A crane lifts a parts feeder by its four corner posts. Design the piece on each post that takes the eye bolt.

- **Post:** stainless tube, 75 mm wide, with corners rounded to 9 mm.
- **Eye bolt:** M20, upright, 32 mm in front of that face. Its nut, 30 mm across flats, pulls up from below.
- **Load:** the machine weighs 560 kg. Four slings never share evenly, so count on two: 5,494/2 = 2,747 N upward on each bolt.
- **Room:** a bracket 40 mm wide lies 70 mm below the bolt's seat, and a stud stands 20 mm out of it, in line with the bolt.
- **Surroundings:** inside the guards, in a dry hall, near product that must not meet paint or rust.
- **Quantity:** 240 a year.

This is a short cantilever with a hole in it. A flat plate would bend at the post, so I fold 4 mm stainless 304 into a channel, 60 mm wide and 68 mm long, with its web on top and two cheeks below. It is laser-cut, folded and welded to the post.

The cheeks are 50 mm deep near the post, where the bending is greatest, and taper to 24 mm at the tip. At the post the stress is 2,747 x 32/4,750 = 19 MPa.

The web between the cheeks is worse off. Each half of the load leaves the nut 11 mm from a cheek, and beside the 22 mm hole 46 mm of web is left: 1,374 x 11/(46 x 4²/6) = 123 MPa. The yield strength of 304 is about 210 MPa, so 4 mm is enough for a straight pull.

It is not sized for a slanting one. Slings that meet in one hook lean inward: at 30° from upright, each adds 2,747 x tan 30° = 1,586 N sideways at the eye, some 35 mm above the web, and tips the bolt. So the machine must hang from a lifting frame with a hook straight above each bolt.

The model, in FreeCAD:

```python
"""Lifting tab. A channel with tapered cheeks, and a hole for an M20 eye bolt.

x runs outward from the machine's middle, with the post's face at POST_IN; z = 0 is the bolt's seat.
"""

import FreeCAD as App
import Part
from FreeCAD import Vector

POST_IN = 680
STUD_AT = 648
TAB_L = 68
TAB_W = 60
TAB_H = 50
TAB_T = 4
TAB_TIP = 24
TAB_EYE = 22

tip = POST_IN - TAB_L


def block(width, top, r):
    """A block along the tab, with its two long top edges rounded."""
    box = Part.makeBox(TAB_L, width, TAB_H, Vector(tip, -width / 2, top - TAB_H))
    edges = [e for e in box.Edges
             if abs(e.CenterOfMass.z - top) < 1e-6 and abs(e.CenterOfMass.y) > 1]
    return box.makeFillet(r, edges)


# A channel with bends of inside radius TAB_T + 1
tab = block(TAB_W, 0, 2 * TAB_T + 1).cut(block(TAB_W - 2 * TAB_T, -TAB_T, TAB_T + 1))

# The taper of the cheeks
taper = Part.Face(Part.makePolygon([
    Vector(tip, -TAB_W, -TAB_TIP),
    Vector(tip, -TAB_W, -TAB_H),
    Vector(POST_IN - 10, -TAB_W, -TAB_H),
    Vector(tip, -TAB_W, -TAB_TIP),
])).extrude(Vector(0, 2 * TAB_W, 0))
tab = tab.cut(taper)

# The hole for the eye bolt
tab = tab.cut(Part.makeCylinder(TAB_EYE / 2, TAB_T, Vector(STUD_AT, 0, -TAB_T)))

result = tab.removeSplitter()
Part.show(result)
```
